Inside a gas-cooled welding torch one piece brings current, gas and wire to the front end. It carries 350 A.

Its centre line, from the rear end: a corner at 139 mm, 22° down on a 120 mm radius, then on to 138 mm past the corner. A brass plug with a 14.1 mm socket, 6 deep, is brazed over the rear end. At the front a gas diffuser screws in with an M10 × 1 stem, 11 mm long, and seats on the end face.

Around it lies insulating sleeving with a 14 mm bore, in a tube that is dead; over the last 30 mm a ceramic sleeve with a 14.1 mm bore centres it. Through it runs a wire liner 3.4 mm thick, and the shielding gas must pass beside that. It is put in straight and bent together with what surrounds it. Yearly need: 400.

One copper tube can do all three jobs: current in the wall, gas and liner in the bore. The sleeving sets the outside at 14 mm.

The bore is a balance. At 9 mm the wall has π/4 × (14² − 9²) = 90 mm² of copper, or 3.9 A/mm² at 350 A. Under the M10 thread 75 mm² remain, at 4.6 A/mm². Over 277 mm the resistance is about 53 µΩ, which makes 6.5 W of heat. Beside the liner, 54 mm² are left for gas.

Copper is also soft enough to follow the 120 mm bend with sleeving and outer tube round it. The tube is cut off and tapped while straight. The front thread is 13 mm deep, so the diffuser's 11 mm stem never reaches its end and the diffuser seats on the face, where the current crosses.

The model, in OpenSCAD:

```openscad
// Neck conductor. Its rear end is at x = 294 and its corner at x = 433; down is -z.

$fn = 96;

NECK_CORNER = 433;
NECK_ANGLE = 22;
NECK_RADIUS = 120;
CONDUCTOR_D = 14;
CONDUCTOR_BORE = 9;
CONDUCTOR_FROM = 294;
CONDUCTOR_LEG = 138;
CONDUCTOR_THREAD = 13;
THREAD_D = 10;
BEND_STEPS = 44;
eps = 0.01;

// Stations along the neck's centre line, each [x, z, angle below horizontal].
function neck_path(start, leg) =
    let (bend_x = NECK_CORNER - NECK_RADIUS * tan(NECK_ANGLE / 2))
    concat(
        [[start, 0, 0]],
        [for (i = [0 : BEND_STEPS])
            let (a = NECK_ANGLE * i / BEND_STEPS)
            [bend_x + NECK_RADIUS * sin(a), NECK_RADIUS * (cos(a) - 1), a]],
        [[NECK_CORNER + leg * cos(NECK_ANGLE), -leg * sin(NECK_ANGLE), NECK_ANGLE]]
    );

// A round bar swept along the neck.
module neck_rod(d, start, leg) {
    path = neck_path(start, leg);
    n = $fn;
    last = len(path) - 1;
    points = [
        for (p = path, j = [0 : n - 1])
            let (t = 360 * j / n, up = d / 2 * cos(t))
            [p[0] + up * sin(p[2]), d / 2 * sin(t), p[1] + up * cos(p[2])]
    ];
    sides = [
        for (i = [0 : last - 1], j = [0 : n - 1])
            let (k = (j + 1) % n)
            [i * n + j, i * n + k, (i + 1) * n + k, (i + 1) * n + j]
    ];
    ends = [
        [for (j = [n - 1 : -1 : 0]) j],
        [for (j = [0 : n - 1]) last * n + j]
    ];
    polyhedron(points, concat(sides, ends), convexity = 4);
}

// Puts z along the leg, from the neck's corner.
module on_leg() {
    translate([NECK_CORNER, 0, 0])
        rotate([0, 90 + NECK_ANGLE, 0])
            children();
}

difference() {
    neck_rod(CONDUCTOR_D, CONDUCTOR_FROM, CONDUCTOR_LEG);
    neck_rod(CONDUCTOR_BORE, CONDUCTOR_FROM - eps, CONDUCTOR_LEG + eps);
    on_leg()
        translate([0, 0, CONDUCTOR_LEG - CONDUCTOR_THREAD])
            cylinder(d = THREAD_D, h = CONDUCTOR_THREAD + 1);
}
```
